The operator of a street sweeper sticks its own radio tag, 40 × 24 × 5 mm, on the flat top of the ABS roof. Design the cover that shelters it from rain, hose and passing hands without blocking its signal. The tag's centre is the datum, its long side runs fore and aft, and an antenna's rim lies 82 mm away on one side. The flat ends about 45 mm away on the other side and 50 mm behind the datum. The roof must not be drilled. Sun and frost from -10 to 50 °C apply, and one cover goes on each of 200 machines a year.

Radio has to pass, so metal is out. PA12 lets it through, and printing needs no tool for 200 small pieces a year. The hood is painted with the roof's colour.

It is 26 mm high, with sides that slope by 28° and a 7 mm rounding on top, so that a hand or a cloth slides off. The cavity is 36 × 62 mm at the roof and 20 mm deep, which clears the tag all round.

With no screws allowed, the hood needs area for adhesive. A foot 4 mm high widens the base to 58 × 104 mm and leaves about 3,800 mm² of bond round the cavity. Its middle lies 4 mm ahead of the datum, so that it ends 48 mm behind the datum and bonds over its whole area. With its middle 8 mm behind the datum it would reach 10 mm past the flat: there the roof falls away by up to 4 mm, and only some 3,300 mm² could bond. The front face is plain, and the wall there is over 5 mm thick. A round blind recess, 10 mm across and 6 mm deep at its lower edge, would leave only about 0.4 mm to the cavity. That is too thin: printed PA12 wants about 1 mm, and a hose could break through to the tag.

The model, in CadQuery:

```python
"""Fin. A small hood."""

import cadquery as cq


def centred(a, b, r):
    return cq.Sketch().rect(a, b).vertices().fillet(r)


def prism(sketch, depth, taper):
    """Extrudes a sketch from the ground plane, with draft."""
    return cq.Workplane("XY").placeSketch(sketch).extrude(depth, taper=taper)


hood = prism(centred(50, 76, 22), 26, 28).faces(">Z").edges().fillet(7)
foot = prism(centred(58, 104, 16), 4, 28).translate((0, -4, 0))  # the foot ends short of the flat's rear end
hollow = prism(centred(36, 62, 15), 20, 26)

result = hood.union(foot).cut(hollow)
```
